- Task: carries the thrust of a ball nut out of a welding gun's actuator. It slides and doesn't turn.
- Datum: the nut's 50 mm shoulder, z forward.
- Nut: a nose threaded M36 × 1.5, 16 mm long, which must not unscrew.
- Screw: 25 mm, turns in the actuator but doesn't slide. It reaches 124 mm into the rod where the end stop touches, and 128 mm when a hard stop squeezes the stop's rubber. With the gun closed it ends at z = 33.
- Guide: a bronze bush of 45 mm bore, with a scraper in front.
- Front: a stop collar lies on the rod's end at z = 198. An eye with an M20 × 1.5 shank passes through the collar and into the rod.
- Grease: with the gun closed, a groove in the guide stands at z = 59 and should also feed the screw.
- Load: 7.2 kN, 21.6 kN at peak, along the axis.
- Spatter and dust reach the front end.
- 300 needed yearly.

The rod must swallow the screw and still slide in a seal, so it is a hard-skinned tube. I turn and bore it from 42CrMo4, induction-harden and grind the outside, and hard-chrome it against spatter and wear.

The outside is 45 mm, less 0.05 mm to slide. A 31 mm bore clears the screw by 3 mm all round. At 136 mm deep it leaves 8 mm beyond the screw's furthest reach. The wall is weakest over the M36 thread, where two set screws pierce it: 21,600 N on 533 mm² is 41 MPa.

The nut's thread is 18 mm deep, so the nut seats on its shoulder. Two radial M4 set screws, 8 mm from the end, lock it. In front, 32 mm of M20 thread takes the eye, and 25 mm of solid metal separates the two bores.

A 4 mm hole at z = 59 lets grease into the bore. With the gun closed the screw ends 26 mm short of it, and picks the grease up as the gun opens, so the gun must be opened fully after greasing. The hole's mouth is countersunk to spare the bush. Flats 41 mm apart at the front take a spanner.

The model, in CadQuery:

```python
"""Rod."""

import math
import cadquery as cq

JAW_OPEN = 10
TRUNNION_AT, ROD_PIN_AT = (-195, -100), (5, -165)
ROTOR_FLOOR = -193
STROKE_OUT = 67
OVERTRAVEL = 2
BALL_NUT_L = 45
NUT_NOSE_D = 36
NUT_NOSE_L = 16
NUT_ROOM = 6
GREASE_Z = 8
GREASE_HOLE_D = 4
ROD_D, ROD_BORE, ROD_BORE_DEPTH = 45, 31, 136
ROD_FLATS, ROD_FLAT_L, NOSE_SCREW_AT = 41, 8, 8
EYE_REACH = 58
EYE_THREAD = 20
CLOSED = 22                                                 # rod travel at which new tips meet: 11 mm are left for bending and cap wear
LEAD_IN = 0.6
RUN_FIT = 0.05


def turned_by(angle, x, y):
    """A point turned about the pivot."""
    a = math.radians(angle)
    return x * math.cos(a) - y * math.sin(a), x * math.sin(a) + y * math.cos(a)


PIN_REACH = math.dist(turned_by(-JAW_OPEN, *ROD_PIN_AT), TRUNNION_AT)
BALL_NUT_AT = ROTOR_FLOOR + NUT_ROOM + STROKE_OUT + OVERTRAVEL
ROD_AT = BALL_NUT_AT + BALL_NUT_L
ROD_L = round(PIN_REACH - EYE_REACH - ROD_AT)


def shaft_end(d, z, toward, size=LEAD_IN):
    """Two profile points: the face and the chamfer of a shaft's end at z; toward is the way its length runs."""
    return [(d - 2 * size, z), (d, z + toward * size)]


EYE_TAP, NOSE_TAP = 32, NUT_NOSE_L + 2
ROD_OUTSIDE = [*shaft_end(ROD_D - RUN_FIT, 0, 1), *shaft_end(ROD_D - RUN_FIT, ROD_L, -1, 1)[::-1]]
ROD_REAR_BORE = [(NUT_NOSE_D, 0), (NUT_NOSE_D, NOSE_TAP), (NUT_NOSE_D - 1.5, NOSE_TAP), (NUT_NOSE_D - 1.5, NOSE_TAP + 5), (ROD_BORE, NOSE_TAP + 5),
                 (ROD_BORE, ROD_BORE_DEPTH), (0, ROD_BORE_DEPTH)]
ROD_FRONT_BORE = [(0, ROD_L - EYE_TAP - 5), (EYE_THREAD - 1.5, ROD_L - EYE_TAP - 5), (EYE_THREAD - 1.5, ROD_L - EYE_TAP), (EYE_THREAD, ROD_L - EYE_TAP),
                  (EYE_THREAD, ROD_L)]
ROD_PROFILE = ROD_OUTSIDE + ROD_FRONT_BORE[::-1] + ROD_REAR_BORE[::-1]

rod = (
    cq.Workplane("XZ")
    .polyline([(d / 2, z) for d, z in ROD_PROFILE])
    .close()
    .revolve(360, (0, 0), (0, 1))
)

flats = (
    cq.Workplane("XY", origin=(0, 0, ROD_L - ROD_FLAT_L))
    .rarray(ROD_FLATS + ROD_D, 1, 2, 1)
    .rect(ROD_D, 2 * ROD_D)
    .extrude(ROD_FLAT_L)
)
rod = rod.cut(flats)

nose_r = (ROD_D - RUN_FIT) / 2
rod = rod.cut(cq.Workplane("YZ", origin=(nose_r, 0, NOSE_SCREW_AT)).circle(4 / 2).extrude(-ROD_D / 4))
rod = rod.cut(cq.Workplane("XZ", origin=(0, nose_r, NOSE_SCREW_AT)).circle(4 / 2).extrude(ROD_D / 4))

rod = (
    rod.copyWorkplane(cq.Workplane("XZ", origin=(0, -ROD_D / 2, GREASE_Z - CLOSED - ROD_AT)))
    .pushPoints([(0, 0)])
    .cskHole(GREASE_HOLE_D, GREASE_HOLE_D + 2, 90, depth=ROD_D / 4)
)

result = rod
```
